Two of these hold a tilting lamp head between them, one at each end of a U-shaped beam. Datum: the tilt axis, and the upright's face towards the head.
- A bearing housing sits on the outer face, with three M3 screws at 19.75 radius (one straight up). An 18 mm stub passes through.
- The beam is 58 mm wide inside. Its floor is 133 mm below the axis, its walls reach up to 92 below, and they end 3 mm short of the datum face. Wall holes for M3 are 11 mm in from that face, 100 and 123 below the axis.
- At one end only, a 42 mm stepper (22 mm pilot, M3 on 31 mm square) hangs inside, 110 below the axis. It must slide 3 mm to tension a belt. Two M4 stop posts stand at 27.5 radius, 115.4 degrees either side of straight down, and a home sensor at 46.5 radius, 39 degrees left of straight down seen from outside.
- A cover with a 34.5 mm inside radius goes over it, held by 3.5 mm screws 78 below the axis, 22 either side.
- Leads, seen from outside: at the end without a motor, the head's leads come out of the hollow stub and run down the outer face. A 2.5 mm cable tie holds them 60 below the axis, 10 to the right, and they go inward 110 below it. At the motor's end the sensor's 2.5 mm lead goes inward 90.5 below the axis, 26.5 to the left.
- Load: 170 N up or down at the bearing, 5.5 mm outside the datum face, and 10 N m about the axis through a post.
- 6,000 a year.

The upright is a flat plate that needs a stiff foot, so it is 2 mm steel, laser cut, folded and powder coated. One shape serves both ends. The end without a motor has a few unused holes, which saves a second part.

The top is a 34.1 radius, 0.4 inside the cover. At the foot two ears fold inward, 57.7 apart outside, and slide into the beam. They carry clinched nuts, so screws go in from outside the beam. Just above the ears the plate narrows to 47.7 to free the bends.

That neck is the weak section, as two motor slots leave 42 mm of it. The bearing's load acts 4.5 mm from the middle of the sheet: 170 x 4.5 = 0.77 N m, or about 27 MPa in bending. The post's 10 N m adds about 15, which mild steel carries easily.

The motor's pilot and screw holes are slots along the belt, 3 mm long between end centres. A 24 mm hole clears the stub. Clinched nuts hold the housing and the sensor, and the stop posts get tapped holes. Two 3.4 mm holes take the cable tie, and the head's leads go inward through the empty pilot slot. The sensor's 2.5 mm lead goes through the notch beside the neck, which is 3 mm high.

CAD program (CadQuery, mm):

```python
"""Upright."""

from math import asin, cos, degrees, radians, sin
import cadquery as cq


def grid(dx, dy, x=0, y=0):
    """Corners of a dx by dy rectangle about x, y; two points if one side is 0."""
    return sorted({(x + i * dx / 2, y + j * dy / 2) for i in (-1, 1) for j in (-1, 1)})


def polar(radius, *angles):
    return [(radius * cos(radians(a)), radius * sin(radians(a))) for a in angles]


TILT_TRAVEL = 190
M4 = 4
M3_CLEAR = 3.4
THICK = 2
CLINCH = 4.2
TIE_HOLES = grid(7, 0)
TILT_CENTRES = 110
TENSION = 3
MOTOR_PILOT = 22
MOTOR_SCREWS = grid(31, 31)
RIM_R = 27.5
RIM_WALL = 3
LUG_ARC = 20
POST_D = 7
TILT_POST = TILT_TRAVEL / 2 + LUG_ARC / 2 + 2 * degrees(asin((POST_D + RIM_WALL) / 4 / RIM_R))
TILT_POSTS = polar(RIM_R, TILT_POST, -TILT_POST)
HOME = -39
SENSOR_AT = polar(46.5, HOME)[0]
BRIDGE_Z = 40
SHAFT_TOP = 26
YOKE_Z, AXIS_Z, ARM_Y = 63, 138, 62
ARM_R = 36.5
COVER_WALL = 2
ARM_SCREWS = grid(44, 0, 0, -78)
BEAM_W, BEAM_H, BEAM_Z = 62, 43, BRIDGE_Z + SHAFT_TOP - YOKE_Z
CORNER_SCREWS = grid(102, 23, 0, 26.5)
EARS_W, EAR_SCREWS = BEAM_W - 2 * THICK - 0.3, [(y - ARM_Y, z - AXIS_Z) for y, z in CORNER_SCREWS if y > 0]
ARM_TIE = cq.Plane.named("XY", (10, -60, 0))
HOUSING_BORE = 24
HOUSING_SCREWS = polar(19.75, 90, 210, 330)


def holes(plane, points, d, depth):
    """Cutters for holes to each side of the plane."""
    return cq.Workplane(plane).pushPoints(points).circle(d / 2).extrude(depth, both=True)


def channel(width, height, length, t):
    """Folded U, open downwards, with its top at z = 0 and its length along y; inside radius t."""
    outer = (
        cq.Workplane("XY", origin=(0, 0, -height))
        .box(width, length, height, centered=(True, False, False))
        .edges("|Y and >Z")
        .fillet(2 * t)
    )
    inner = (
        cq.Workplane("XY", origin=(0, 0, -height))
        .box(width - 2 * t, length, height - t, centered=(True, False, False))
        .edges("|Y and >Z")
        .fillet(t)
    )
    return outer.cut(inner)


def motor_slots(plane):
    """The stepper slides along x to tension its belt."""
    return (
        cq.Workplane(plane)
        .center(TILT_CENTRES, 0)
        .slot2D(TENSION + MOTOR_PILOT + 0.5, MOTOR_PILOT + 0.5)
        .pushPoints(MOTOR_SCREWS)
        .slot2D(TENSION + M3_CLEAR, M3_CLEAR)
        .extrude(THICK)
    )


radius = ARM_R - COVER_WALL - 0.4
foot, knee = BEAM_Z + 2 * THICK - AXIS_Z, BEAM_Z + BEAM_H - AXIS_Z
neck = EARS_W / 2 - 2.5 * THICK
drive = cq.Plane(origin=(0, 0, 0), xDir=(0, -1, 0), normal=(0, 0, 1))

upright = (
    cq.Workplane("XY")
    .moveTo(radius, 0)
    .threePointArc((0, radius), (-radius, 0))
    .lineTo(-radius, knee + 3)
    .lineTo(-neck, knee + 3)
    .lineTo(-neck, knee)
    .lineTo(neck, knee)
    .lineTo(neck, knee + 3)
    .lineTo(radius, knee + 3)
    .close()
    .extrude(THICK)
)
# ears that sit in the beam
upright = upright.union(channel(EARS_W, 19, knee - foot, THICK).translate((0, foot, THICK)))

result = (
    upright
    .cut(holes(drive, [(0, 0)], HOUSING_BORE, THICK))
    .cut(motor_slots(drive))
    .cut(holes(drive, TILT_POSTS, M4, THICK))
    .cut(holes(drive, [SENSOR_AT], CLINCH, THICK))
    .cut(holes("XY", HOUSING_SCREWS, CLINCH, THICK))
    .cut(holes("XY", ARM_SCREWS, 3.9, THICK))
    .cut(holes("ZY", EAR_SCREWS, CLINCH, BEAM_W))
    .cut(holes(ARM_TIE, TIE_HOLES, M3_CLEAR, THICK))
)
```
